Air at 4.2 to 7 bar must lift this piston 6.4 mm against two springs. Zero is its lower end when shut; mm.

- Cylinder: radius 37.5 from 21 up to a shoulder at 35, which is the upper stop and reaches in to radius 35.2.
- Stem: 15.8 diameter, shoulder at 10, then an M8 stud 18 long. A screwdriver must reach its tip from above. Air must not pass the joint.
- Springs, seated at 13.5: 55 outside with 5.6 wire, 40 outside with 4.5 wire. They push 1,120 N shut, 1,390 N open.
- A position marker with a 16 mm M8 shank sits at 51.5. The cap's roof is at 59.5.
- Fixed partition below: top at -3.6 out to radius 12.3, and at 7 from radius 26 to 34. Housing ribs reach in to radius 34.8 at 3.5 and 38 at 17.

Dry air, greased seals. 5,000 a year.

PVDF slides well on greased seals and is moulded as a ribbed cup; hub, skirt and grooves are then turned, because seals want neither draft nor flash.

At 4.2 bar the air gives 0.42 x 4,217 = 1,770 N, above the springs' 1,390. The skirt is 74.7 mm across and carries a 68 x 3.5 O-ring squeezed 11%. Its top edge, at 28.6, meets the cylinder's shoulder after exactly 6.4 mm.

The springs stand on a 3.5 mm deck. The cup centres the outer one and a raised ring the inner one. Twelve ribs below take their load in to the hub, and slope upward to clear the partition.

The hub's 16 mm socket centres the piston on the stem. A 15.5 x 2 O-ring there keeps air out of the thread. A hollow post, 15 mm across, runs up to 51.5. It is tapped M8 for the marker, and its hole lets the screwdriver through.

The part in build123d (millimetres):

```python
"""Piston. The hub's socket centres it on the stem; the O-ring there keeps the air out of the thread, and the thread from turning."""

from math import radians, tan
from build123d import *

STROKE = 6.4  # from shut to the upper stop
CORE_DRAFT = tan(radians(0.6))
PLAY = 0.1  # a side, off the inner part of a fit
M8 = (8, 1.25, 6.8)
HEAD_TOP = 108.5
RING_R = 48
CYLINDER_R = 37.5
CYLINDER_TOP = 9
WELL_R = 28.3
GUIDE_R = 8
STEM_TOP = 92.5
PISTON_Z, HUB_R, HUB_THREAD, HUB_HOLE = 82.5, 12, 30, 32
DECK_Z, DECK_TOP, SKIRT_Z, SKIRT_R, SKIRT_BORE_R = 10, 13.5, 18.5, CYLINDER_R - 1.5 * PLAY, 32.4
HUB_DEPTH, SKIRT_TOP = STEM_TOP - PISTON_Z, HEAD_TOP + CYLINDER_TOP - STROKE - PISTON_Z
POST_R, POST_TOP, POST_THREAD = 7.5, 51.5, 18
PISTON_RIBS, PISTON_RIB_T, PILOT_R, PILOT_H = 12, 2.2, 15.2, 6
HUB_GROOVE = (9.5, 2.5, 2.6)
PISTON_GROOVE = (34.4, 21.9, 4.4)


def section(*corners, plane=Plane.XZ):
    """A closed outline through (radius, height) corners; a third number rounds that corner."""
    with BuildSketch(plane) as sketch:
        Polygon(*[corner[:2] for corner in corners], align=None)
        for u, v, radius in (corner for corner in corners if len(corner) == 3):
            fillet(sketch.vertices().sort_by_distance((u, v, 0))[0], radius)
    return sketch.sketch


def band(r0, r1, z, height):
    return section((r0, z), (r1, z), (r1, z + height), (r0, z + height))


def rib(outline, thickness, toward):
    """A radial rib that thins to thickness at its top (toward 1) or at its bottom (toward -1)."""
    box = outline.bounding_box()
    low, high = [thickness / 2 + box.size.Z * CORE_DRAFT, thickness / 2][::toward]
    with BuildPart() as part:
        extrude(outline, thickness, both=True)
        taper = section((-low, box.min.Z), (low, box.min.Z), (high, box.max.Z), (-high, box.max.Z), plane=Plane.YZ)
        extrude(taper, RING_R, both=True, mode=Mode.INTERSECT)
    return part.part


def piston_blank(stock=0):
    """The piston without its grooves and threads: a ribbed cup on a hollow hub, which runs on as the indicator's post."""
    skirt, lean = SKIRT_R + stock, stock / 2
    socket, hole = GUIDE_R - stock, M8[2] / 2 - lean / 2
    with BuildPart() as piston:
        revolve(section((socket + lean, -stock), (HUB_R, -stock), (HUB_R + 0.1, DECK_Z), (WELL_R + 2, DECK_Z, 2), (SKIRT_R, SKIRT_Z),
                        (skirt + 0.6 * lean, SKIRT_Z + 0.5), (skirt, SKIRT_TOP), (SKIRT_BORE_R + 0.2, SKIRT_TOP),
                        (SKIRT_BORE_R, SKIRT_Z), (WELL_R - 0.3, DECK_TOP), (POST_R + 0.7, DECK_TOP), (POST_R, POST_TOP),
                        (hole, POST_TOP), (hole - 1.5 * lean, HUB_HOLE), (hole, HUB_DEPTH - stock), (socket, HUB_DEPTH - stock)))
        # Pilot for the inner spring; the cup centres the outer one
        revolve(section((PILOT_R - 2, DECK_TOP), (PILOT_R, DECK_TOP), (PILOT_R - 0.3, DECK_TOP + PILOT_H, 1),
                        (PILOT_R - 1.8, DECK_TOP + PILOT_H)))
        with PolarLocations(0, PISTON_RIBS):
            add(rib(section((HUB_R - 1, 0.5), (PILOT_R, 0.5), (WELL_R - 1, DECK_Z + 0.5), (HUB_R - 1, DECK_Z + 0.5)),
                    PISTON_RIB_T, -1))
    return piston.part


with BuildPart() as piston:
    add(piston_blank())
    for mouth, groove in ((CYLINDER_R, PISTON_GROOVE), (GUIDE_R, HUB_GROOVE)):
        revolve(band(mouth, *groove), mode=Mode.SUBTRACT)
    revolve(band(0, M8[0] / 2, 0, HUB_THREAD), mode=Mode.SUBTRACT)
    revolve(band(0, M8[0] / 2, POST_TOP, -POST_THREAD), mode=Mode.SUBTRACT)

result = piston.part
```
